The spring of a snap switch pushes on its rocker through a flat guide rod, and the two need a pivot between them. The rocker is a 2.66 mm steel plate with 5.8 mm of free height beneath it. The rod is 1.9 mm thick with a 6.2 mm hole. Its middle plane runs 1.95 mm above the rocker's top face, and the rod must neither rub on the rocker nor come off. It turns about 107° on the pivot at every operation, under a side load that peaks at 262 N. The rod goes on after the pivot is fixed in the rocker. One pivot per switch makes 3,000 a year, greased, for indoor use.

A clip has to keep the rod on, since the rod is fitted after the pin. The clip's groove makes this a turned part. The steel is C10C, ductile enough for the tail to be riveted, and it is zinc plated.

From the rocker upward there is first a collar, 11.1 mm across and 1 mm thick. It is the seat for riveting and holds the rod clear of the rocker. The journal is 6 mm across and 2.1 mm long, which leaves the 1.9 mm rod 0.2 mm of end play. Above it are a groove of 5 mm diameter for the clip and a 1.5 mm land.

The 6 mm tail passes through the rocker and is upset to a head 1.5 mm high, well within the 5.8 mm below.

The load is light for this size: 262 N × 1.95 mm = 0.51 N·m, about 24 MPa in the tail.

The part in CadQuery (millimetres):

```python
"""Crank pin."""

import cadquery as cq

G14 = 1.9
G12 = 2.66
PLAY = 0.2
PIN_TAIL = (6, G12)
CRANK_PIN_STEPS = [(11.112, 1), (6, G14 + PLAY), (5, 0.75), (6, 1.5)]


def with_tail(steps, tail, riveted=True):
    """A pin's steps and where they begin: its tail, below z = 0, is upset to a head 1.5 d across, or still straight."""
    d, grip = tail
    below = [(1.5 * d, d / 4), tail] if riveted else [(d, grip + 1.5**2 * d / 4)]
    return below + steps, -sum(length for _, length in below)


def turned(steps, z=0):
    """A stepped pin that rises from z."""
    corners = [(0, z)]
    for d, length in steps:
        corners += [(d / 2, z), (d / 2, z + length)]
        z += length
    corners.append((0, z))
    return cq.Workplane("XZ").polyline(corners).close().revolve(360, (0, 0, 0), (0, 1, 0))


riveted = True

result = turned(*with_tail(CRANK_PIN_STEPS, PIN_TAIL, riveted))
```
